Upper shell of a small desk terminal. x from the middle, y back from the front edge, z up from the bench.

The face starts at z 23 and rises 16.5° toward the rear. The lower shell is 183 wide and 126 deep, and its rim lies parallel to the face, 9.5 below it. Four 2.9 tapping screws come up from it at x ±80, y 14 and 96; their seats end 11 under the face.

Behind the face goes a display of 127 × 98.4 with a 114 × 85 touch panel, centred 66 up the slope. Four membrane keys with tails sit at x ±68.5, 29 and 104 up the slope, in cut-outs of a thin front foil.

Fingers press with up to 10 N, and a cable tugs at the terminal. The rest is light, so this shell should bring at least 150 g. Splashes get wiped off. 2,500 a year.

The weight picks the material. A shell of this size with walls of 1.4 to 1.8 mm holds about 32 cm³: some 35 g in plastic, 85 g in aluminium, and 210 g in zinc. Zinc also casts cleanly at that wall, and the face stays stiff round the big window. It is tumbled and painted, since bare zinc would suffer from splashes.

The shell is a sloping plate with a skirt that ends 9.5 under the face, in the plane of the lower shell's rim. Its upper edges are rounded by 1 mm. Window, screw bosses and the four holes for the key tails all run vertically, not square to the face, so the die opens in one direction without slides. The tail holes taper by 1° a side from 5 mm at z 62, above the face, so in the face the front pair is 3.9 mm across and the rear pair 4.7 mm.

The bosses reach 11 under the face and have 2.6 holes for the tapping screws. The face outside the window is left plain, for the foil and keys to stick to.

The model, in build123d:

```python
"""Terminal top."""

import math
from build123d import *

DRAFT = 1
DEEP_DRAFT = 0.5
BOSS_D = 6.5
TERMINAL_W = 183
TERMINAL_D = 126
TERMINAL_CORNER = 4
FACE_Z = 23
FACE_SLOPE = 16.5
SKIRT_H = 9.5
ZINC_WALL = 1.8
SCREEN = (115.5, 86.5)
SCREEN_Y = 66
OVAL_KEYS = [(-68.5, 104), (68.5, 104)]
HOME_KEYS = [(-68.5, 29), (68.5, 29)]
SHELL_SCREWS = [(x, y) for x in (-80, 80) for y in (14, 96)]
CUT = Mode.SUBTRACT


def lean(height, angle=DRAFT):
    """How far a drafted wall moves in over its height."""
    return abs(height) * math.tan(math.radians(angle))


def turned(profile, mode=Mode.ADD):
    """Feature: a profile of (radius, z) revolved about z, at the current locations."""
    with BuildPart() as feature:
        with BuildSketch(Plane.XZ):
            Polygon(*profile, align=None)
        revolve(axis=Axis.Z)
    add(feature.part, mode=mode)


def boss(d, z0, z1, draft=0, mode=Mode.ADD):
    """Feature: a round boss, d across at z0, that narrows toward z1 by its draft."""
    turned([(0, z0), (d / 2, z0), (d / 2 - lean(z1 - z0, draft), z1), (0, z1)], mode)


def bore(d, z0, z1, draft=0):
    boss(d, z0, z1, draft, CUT)


def prism(sketch, z0, z1, draft=0, mode=Mode.ADD):
    """Feature: a sketch laid at z0 and extruded to z1, narrowing by its draft."""
    with BuildPart() as feature:
        extrude(sketch, amount=abs(z1 - z0), dir=(0, 0, 1), taper=draft)
    solid = feature.part if z1 > z0 else feature.part.mirror(Plane.XY)
    add(solid.moved(Location((0, 0, z0))), mode=mode)


def pad(x0, x1, y0, y1, radius=0):
    """Sketch: a rectangle between two x and two y, with round corners."""
    with BuildSketch() as sketch:
        with Locations(((x0 + x1) / 2, (y0 + y1) / 2)):
            if radius:
                RectangleRounded(x1 - x0, y1 - y0, radius)
            else:
                Rectangle(x1 - x0, y1 - y0)
    return sketch.sketch


def centred(w, h, radius=0):
    return pad(-w / 2, w / 2, -h / 2, h / 2, radius)


def disc(d):
    with BuildSketch() as sketch:
        Circle(d / 2)
    return sketch.sketch


def face_z(y):
    """The terminal's face at a distance from its front."""
    return FACE_Z + lean(y, FACE_SLOPE)


FACE = Location((0, 0, FACE_Z), (FACE_SLOPE, 0, 0))


def under_face(drop, sketch, z0, z1, draft, keep=Keep.BOTTOM):
    """A drafted block, cut off by a plane that lies drop under the terminal's face."""
    with BuildPart() as block:
        prism(sketch, z0, z1, draft)
        split(bisect_by=Plane(Location((0, 0, -drop)) * FACE), keep=keep)
    return block.part


def terminal_plan(inset):
    return pad(inset - TERMINAL_W / 2, TERMINAL_W / 2 - inset, inset, TERMINAL_D - inset, max(TERMINAL_CORNER - inset, 1.5))


def on_face(x, y):
    """Where a point of the terminal's face lies, seen from above."""
    return x, y * math.cos(math.radians(FACE_SLOPE))


TERMINAL_TOP = face_z(TERMINAL_D) + 2
SHELL_BOSS_L = 11

low = FACE_Z - SKIRT_H - 1
with BuildPart() as shell:
    add(under_face(0, terminal_plan(0), low, TERMINAL_TOP, DEEP_DRAFT))
    fillet(shell.faces().sort_by(Axis(FACE))[-1].edges(), 1)
    split(bisect_by=Plane(Location((0, 0, -SKIRT_H)) * FACE))
    add(under_face(ZINC_WALL, terminal_plan(ZINC_WALL - 0.4), low, TERMINAL_TOP, DRAFT), mode=CUT)
    for x, y in SHELL_SCREWS:
        add(under_face(ZINC_WALL / 2, Pos(x, y) * disc(BOSS_D + 0.7), face_z(y) + 1, face_z(y) - SHELL_BOSS_L, 2 * DRAFT))
        with Locations((x, y)):
            bore(2.6, face_z(y) - SHELL_BOSS_L, face_z(y) - 2.8, DEEP_DRAFT)
    with Locations(on_face(0, SCREEN_Y)):
        prism(centred(*on_face(SCREEN[0] + 1.5, SCREEN[1] + 2), 1.5), TERMINAL_TOP, low, DRAFT, CUT)
    with Locations(*[on_face(x, y) for x, y in OVAL_KEYS + HOME_KEYS]):
        bore(5, TERMINAL_TOP, low, DRAFT)

result = shell.part
```
